- 60,000 a year, one on either side of a playpen's door. Hinges or bolt keepers sit on the door post, rod sleeves on the outer leg's outer face.
- Datum: lower end of the outer leg, at its outer face; x runs towards the door.
- The outer leg takes a foot: 15 mm square pad, plug 13.8 mm over soft ribs.
- A bottom rail butts on the outer leg at x = 15, from 2 to 22 mm up. The door post stands on it, centred over a drain hole at x = 213.5.
- A sill butts on the post at x = 221, from 172 to 192 mm up.
- Seven mesh wires lie on the front, the highest 776 mm up.
- Worst load on the post: 145 N outward 585 mm up, with 70 N inward 367 mm up.
- The pen's bender has one radius, 60 mm on the centre line.
- Top no higher than 797 mm. Stands in rain.

A single post on the rail would have to carry the door alone: (145 × 563 − 70 × 345) / 233 = 247 MPa, over the 235 MPa yield of S235. So post and outer leg are one inverted U of 15 × 15 × 1 mm tube, and the top carries part of the load across to the outer leg. How much it relieves the post has still to be tested.

The U is 221 mm wide, which puts the post over the drain and its face against the sill. The inner leg ends 22 mm above the outer one, so it stands on the rail while the outer leg runs down to its foot. Its open end drains through the hole below.

Two bends of 60 mm leave 86 mm of straight tube across the top. The frame is powder coated with the finished gate.

The part in CadQuery (millimetres):

```python
"""Side frame. The origin is midway across its width, level with the outer leg's lower end; the brief's datum is at x = -110.5."""

import cadquery as cq

HEIGHT = 800
TUBE, TUBE_WALL, TUBE_R = 15, 1, 1.5  # wall thickness
RAIL_H = 20
BEND_R = 60
RAIL_Z = 5  # every bottom rail stands clear of the floor and drains
RAIL_TOP = RAIL_Z + RAIL_H
SIDE_W = 221
PAD_H = 3


def frame_path(width, foot_z, short=0):
    """Centre line of an inverted U, whose +x leg may end short."""
    x, z = (width - TUBE) / 2, HEIGHT - foot_z - TUBE / 2
    return (
        cq.Workplane("XZ")
        .moveTo(-x, 0)
        .lineTo(-x, z - BEND_R)
        .tangentArcPoint((-x + BEND_R, z), relative=False)
        .lineTo(x - BEND_R, z)
        .tangentArcPoint((x, z - BEND_R), relative=False)
        .lineTo(x, short)
        .wire()
        .val()
    )


def side_path():
    """The outer leg runs down to its foot; the inner one stands on the gate rail."""
    return frame_path(SIDE_W, PAD_H, RAIL_TOP - PAD_H)


def swept_square(path, size, radius):
    section = cq.Sketch().rect(size, size).vertices().fillet(radius)
    return (
        cq.Workplane("XY", origin=path.startPoint().toTuple())
        .placeSketch(section)
        .sweep(path)
    )


def u_frame(path):
    outside = swept_square(path, TUBE, TUBE_R)
    bore = swept_square(path, TUBE - 2 * TUBE_WALL, TUBE_R - TUBE_WALL)
    return outside.cut(bore)


result = u_frame(side_path())
```
